In the left wall of a −80 °C freezer, liquid ethane, about 2.5 kg/h, must drop from 11 to 1 bar between the heat exchanger and the evaporator and be cooled on the way by at least 1 m of contact with the vapour's return pipe. From the cabinet's centre line, its front plane and the underside of its floor, the exchanger's sleeve opens forward at 310 mm left, 400 mm back and 114 mm up, and the evaporator's sleeve opens forward at 236 mm left, 122 mm back and 1,207 mm up, each taking 8 mm of tube in a 2.6 mm bore. The exchanger's body fills 251 to 327 mm left, 420 to 460 mm back and 97 to 303 mm up, the return pipe, 8 mm thick, carries vapour down behind it at 268 mm left and 520 mm back, and all this is foamed in for good in 2,000 cabinets a year.

Both ends are buried in foam, so the line is a single piece of copper capillary with no joint between its sleeves, and it is leak-tested before foaming. It is 2.5 mm outside with a 0.6 mm bore and about 1.9 m long. That pairing is estimated to pass the flow and is to be tested. A CNC tube bender forms it, with an 8 mm radius.

The exchanger stands between its own port and the return pipe. The capillary therefore drops to 65 mm up, passes about 31 mm below the exchanger's body and steps across to the return pipe.

There it climbs for about 1.13 m in contact with the pipe, to which it is soldered. The liquid rises and the cold vapour falls, so the exchange is in counterflow. The climb ends at the evaporator's own height, 1,207 mm. From there the line runs forward to 85 mm back, crosses towards the chamber and turns back into the sleeve, which opens forward.

The part in CadQuery (millimetres):

```python
"""Low capillary.

x runs to the right from the cabinet's centre line, so left is negative, and y
runs back from its front plane. z runs up from the room's floor; the underside
of the cabinet's floor is at z = Z0 = 440.
"""

import cadquery as cq

Z0 = 440
Z1 = 1846
SKIN = 0.8
ZC = (Z0 + Z1) / 2
MOUTH_W = 520
STEP = 30
LINER_W = MOUTH_W - 2 * STEP
COMPRESSORS = [(-150, 290), (-150, 580)]
SOCKET = 8
RETURN_Y = -60
EXCHANGER_AT = (-289, 420, 640)
EXCHANGER_PORTS = (86, 21)
PORT = 12
WALL_X, ETHANE_X = (EXCHANGER_AT[0] + s * EXCHANGER_PORTS[1] for s in (1, -1))
BOTTOM_PORT = EXCHANGER_AT[2] - EXCHANGER_PORTS[0]
PORT_Y = EXCHANGER_AT[1] - PORT + SOCKET
BESIDE = (8 + 2.5) / 2
LOW_Y = COMPRESSORS[1][1] + RETURN_Y
EVAP_X = LINER_W / 2 + SKIN + 5
EVAP_MOUTH = 130
EVAP_Z = [ZC + 112 * (4.5 - k) for k in range(10)]
LOW_CAPILLARY = 2.5, 0.95, 8, [
    (ETHANE_X, PORT_Y - SOCKET, BOTTOM_PORT),
    (ETHANE_X, 385, BOTTOM_PORT),
    (ETHANE_X, 385, 505),
    (ETHANE_X, LOW_Y - BESIDE, 505),
    (WALL_X, LOW_Y - BESIDE, 505),
    (WALL_X, LOW_Y - BESIDE, EVAP_Z[0]),
    (WALL_X, 85, EVAP_Z[0]),
    (-EVAP_X, 85, EVAP_Z[0]),
    (-EVAP_X, EVAP_MOUTH, EVAP_Z[0]),
]


def pipe(d, wall, radius, corners):
    points = [cq.Vector(*corner) for corner in corners]
    path = cq.Wire.makePolygon(points).fillet(radius)
    return (
        cq.Workplane(cq.Plane(origin=points[0], normal=points[1] - points[0]))
        .circle(d / 2)
        .circle(d / 2 - wall)
        .sweep(path)
    )


result = pipe(*LOW_CAPILLARY)
```
